Cables running along a robot arm must be held once on each of four links, so that movement in one section does not drag on the next. Design one piece that serves all four places.

Datum is the midpoint between two M6 threads at x = ±81 mm. In three places the piece lies on the casting, which leaves room for ties behind it: the base is open from 14 mm in front of the threads, the upper arm has two bosses that stand about 9 mm off its wall, and the forearm has a slot from 2 mm in front of the threads, between x = −29 and +67, where its six cables pass. In the fourth it stands on two sleeves, 14 mm outside and 20 mm high. Up to sixteen cables and air tubes cross it side by side, at 10 mm steps from x = −75 to +75. Each must be tied separately with an ordinary cable tie. A snagged cable can pull with 200 N square to the face. The surroundings are oily and dusty. We build 600 arms a year, so 2,400 pieces.

With only two fixings 162 mm apart, the piece is a small beam. A 200 N pull at mid-span bends it by 200 × 162 / 4 = 8,100 N·mm. A 36 x 5 strip, less one 5 mm tie hole, has a section modulus of 129 mm³ and sees 63 MPa. Even soft DC01 bears that.

It is a flat laser-cut blank, 176 x 36 mm, so no bend or tool is needed and it fits flat or raised. Two 6.6 mm holes take the screws.

Sixteen 5 mm holes stand in a row at the cables' own 10 mm steps, which leaves 5 mm of steel between them. The row is 19 mm in front of the screw line, so ties and screw heads stay apart. Each tie loops round the front edge, over a land of 5.5 mm. Corners are rounded to 4 mm, as hands and cables pass them.

CAD program (build123d, mm):

```python
"""Harness bar."""

import math
from functools import cache
from typing import NamedTuple
from build123d import *

X, Y, Z = Vector(1, 0, 0), Vector(0, 1, 0), Vector(0, 0, 1)
PITCH = {4: 0.7, 5: 0.8, 6: 1, 8: 1.25, 10: 1.5, 12: 1.75, 16: 2, 20: 2.5}
CLEARANCE = {4: 4.5, 5: 5.5, 6: 6.6, 8: 9, 10: 11, 12: 13.5, 16: 17.5, 20: 22}
DRILL_POINT = 140


class Holes(NamedTuple):
    """Like holes. way points out of the metal; bore is a counterbore (diameter, depth)."""
    spots: list
    way: Vector
    d: float
    depth: float
    kind: str = "drilled"  # drilled, reamed or tapped
    through: bool = False
    bore: tuple = (0, 0)
    fine: float = 0  # the pitch of a fine thread
    point: float = DRILL_POINT

    @property
    def pitch(self):
        return self.fine or PITCH[self.d]

    @property
    def drill_d(self):
        return round(self.d - self.pitch, 1) if self.kind == "tapped" else self.d

    @property
    def drill_depth(self):
        return self.depth + (0 if self.through else 3 * self.pitch if self.kind == "tapped" else 0)

    def seats(self):
        """Where the screws' heads bear."""
        return [axis_at(p - self.way * self.bore[1], self.way).location for p in self.spots]


def axis_at(point, way, across=None):
    """The plane at a point whose z is the way."""
    way = Vector(way)
    return Plane(origin=point, x_dir=across or (Y if abs(way.X) > 0.9 else X - way * way.X), z_dir=way)


def steps(count, first=0, step=None):
    return [first + k * (step or 360 / count) for k in range(count)]


def circle(plane, z, radius, angles):
    return [plane.from_local_coords((radius * math.cos(math.radians(a)), radius * math.sin(math.radians(a)), z)) for a in angles]


def rectangle(width, height, radius=0, at=(0, 0)):
    return [(at[0] + i * width / 2, at[1] + j * height / 2, radius) for i, j in ((-1, -1), (1, -1), (1, 1), (-1, 1))]


def tapped(spots, way, size, depth, through=False):
    return Holes([Vector(p) for p in spots], Vector(way), size, depth, "tapped", through)


BAR = (176, 36, 5)
BAR_PITCH = 162
BAR_MARGIN = 9
BAR_REACH = BAR[1] - BAR_MARGIN  # from its screws to the edge with the tie holes
TIE_HOLE, TIE_PLACES = 5, steps(16, 75, -10)


def bar_taps(plane):
    return tapped(circle(plane, 0, BAR_PITCH / 2, (0, 180)), plane.z_dir, 6, 12)


def corner_runs(points):
    """For each corner (u, v) or (u, v, r): itself, the ends of its chamfer (negative r), or three points on its round."""
    corners, runs = [Vector(*p[:2]) for p in points], []
    for k, p in enumerate(points):
        here, size = corners[k], p[2] if len(p) > 2 else 0
        back, on = (corners[k - 1] - here).normalized(), (corners[(k + 1) % len(points)] - here).normalized()
        half = math.radians(back.get_angle(on)) / 2
        reach = size / math.tan(half) if size > 0 else -size
        crown = [here + (back + on).normalized() * (size / math.sin(half) - size)] if size > 0 else []
        runs.append([here + back * reach, *crown, here + on * reach] if size else [here])
    return runs


def outline(points, plane=Plane.XY):
    """A closed sketch through the corners."""
    runs = corner_runs(points)
    with BuildSketch(plane) as sketch:
        with BuildLine():
            for before, run in zip(runs[-1:] + runs, runs):
                Line(before[-1], run[0])
                if len(run) > 1:
                    (ThreePointArc if len(run) == 3 else Line)(*run)
        make_face()
    return sketch.sketch


def spun(profile, at=(0, 0, 0), way=Z, mode=Mode.ADD):
    """Revolves an (r, z) profile about the way."""
    axis = axis_at(at, way)
    revolve(outline(profile, Plane(origin=at, x_dir=axis.x_dir, z_dir=-axis.y_dir)), Axis(at, way), mode=mode)


def hole_profile(holes):
    r, (wide, sunk) = holes.drill_d / 2, holes.bore
    mouth = [(wide / 2, 0.5), (wide / 2, -sunk), (holes.d / 2, -sunk)] if wide else [(holes.d / 2, 0.5)]
    if holes.through:
        return [(0, 0.5), *mouth, (holes.d / 2, -holes.depth - 0.5), (0, -holes.depth - 0.5)]
    pilot = [(r, -holes.depth), (r, -holes.drill_depth)] if holes.kind == "tapped" else []
    return [(0, 0.5), *mouth, (holes.d / 2, -holes.depth), *pilot, (0, -holes.drill_depth - r / math.tan(math.radians(holes.point / 2)))]


def drill(*patterns):
    """Cuts patterns of holes."""
    for holes in patterns:
        tool = make_ring(tuple(hole_profile(holes)))
        with Locations(*[axis_at(p, holes.way).location for p in holes.spots]):
            add(tool, mode=Mode.SUBTRACT)


@cache
def make_ring(profile):
    with BuildPart() as ring:
        spun(profile)
    return ring.part


def sheet_outline(points, holes=(), windows=()):
    """A flat blank with round holes (u, v, diameter) and windows."""
    with BuildSketch() as blank:
        add(outline(points))
        for u, v, d in holes:
            with Locations((u, v)):
                Circle(d / 2, mode=Mode.SUBTRACT)
        for window in windows:
            add(outline(window), mode=Mode.SUBTRACT)
    return blank.sketch


def flat_holes(plane, *patterns):
    """Plain holes, and the clearance holes over tapped ones, in the sheet's plane."""
    return [(*tuple(plane.to_local_coords(p))[:2], CLEARANCE[holes.d] if holes.kind == "tapped" else holes.d) for holes in patterns for p in holes.spots]


def harness_bar_blank():
    return sheet_outline(rectangle(*BAR[:2], 4, (0, BAR[1] / 2 - BAR_MARGIN)), flat_holes(Plane.XY, bar_taps(Plane.XY)) + [(x, BAR_REACH - 8, TIE_HOLE) for x in TIE_PLACES])


def sheet(blank, thickness, *taps):
    with BuildPart() as piece:
        extrude(blank, thickness, dir=Z)
        drill(*taps)
    return piece.part


result = sheet(harness_bar_blank(), BAR[2])
```
